Fingers turn a pyrometer's eyepiece by this part, which also frames the view. It sits in the middle of the focusing knob, under a removable cap. Positions are behind the rear face of the fixed sleeve that holds the eyepiece.

- The eyepiece tube has an M12 × 1 male thread and an 8 mm sight bore. It ends at 8 mm in mid adjustment and moves 2 mm each way.
- Inward travel must stop after 2 mm, against the sleeve's rear face, which is 16 mm across with a 12 mm threaded hole.
- The focusing knob is 25 mm across with a 17 mm bore, and ends at 4.5 mm. Turning one must not turn the other.
- The closed cap has a 26 mm bore, and its glass lies at 14 mm. It must clear the eyepiece at every setting.
- Glare round the eye should be low.
- 1,000 a year.

Length is the tight dimension. Between the knob's end and the cap's glass there are 14 − 4.5 = 9.5 mm, and the adjustment uses 4 of them. A rim 4 mm thick fits in the remaining 5.5, with 0.5 mm to the knob when fully in and 1 mm to the glass when fully out.

The rim is 20 mm across. It is smaller than the knob, so fingers can find either one, and it clears the cap by 3 mm a side. The hub in front is 16 mm across, which passes into the knob's bore with 0.5 mm all round.

The hub's threaded hole is 6 mm deep and its floor rests on the end of the eyepiece tube. That places the front face 2 mm behind the sleeve at mid adjustment, so it forms the inward stop. Locking compound keeps the cup from unscrewing there.

A thread cannot be cut full right up to a flat floor. Without a relief the tube could stop short of it by part of a turn, at 1 mm a turn, and the cup would sit that much nearer the glass, where only 1 mm is left. So the thread runs out into a relief groove at the floor, 1.5 mm wide and 12.5 mm across. This leaves 4.5 mm of thread, and a wall of (16 − 12.5) / 2 = 1.75 mm round the groove.

It is turned from 6061 and anodised black. The 8 mm sight hole flares by 2 mm a side toward the eye.

CAD program (FreeCAD, mm):

```python
"""Eye cup. The rim's knurl is not drawn.

z = 0 is the face at the eye, 11 mm behind the sleeve's rear face at mid adjustment, and z rises toward the sleeve.
SLEEVE_Z, CUP_Z, CUP_END_Z and EYE_Z are places along the instrument, on which the sleeve's rear face lies at -22.
"""

import FreeCAD as App
import Part
from FreeCAD import Vector

EDGE = 0.5  # broken edge
SLEEVE_Z = -22
SLEEVE_D = 16
DIOPTRE = 2
EYE_M = 12
CUP_Z, CUP_D, CUP_RIM, CUP_NUT, CUP_END_Z = -33, 20, 4, 6, SLEEVE_Z - DIOPTRE  # fully out, it is 1 clear of the cap's window
EYE_Z = CUP_END_Z - CUP_NUT
EYE_BORE = 8
RELIEF, RELIEF_D = 1.5, 12.5  # the groove at the thread's floor, so that the tube seats there


def section(*corners):
    """Half section of a round piece: corners are (diameter, z) or (diameter, z, chamfer)."""
    points = [Vector(d / 2, 0, z) for d, z, *_ in corners]
    outline = []
    for i, corner in enumerate(corners):
        point = points[i]
        if len(corner) == 3:
            size = corner[2]
            for neighbour in (points[i - 1], points[(i + 1) % len(points)]):
                outline.append(point + (neighbour - point).normalize() * size)
        else:
            outline.append(point)
    return Part.Face(Part.makePolygon(outline + outline[:1]))


floor, end = EYE_Z - CUP_Z, CUP_END_Z - CUP_Z
half = section((EYE_BORE, 0, 2), (CUP_D, 0, EDGE), (CUP_D, CUP_RIM), (SLEEVE_D, CUP_RIM), (SLEEVE_D, end, 0.3),
               (EYE_M, end), (EYE_M, floor + RELIEF), (RELIEF_D, floor + RELIEF), (RELIEF_D, floor), (EYE_BORE, floor))

result = half.revolve(Vector(0, 0, 0), Vector(0, 0, 1), 360)
Part.show(result)
```
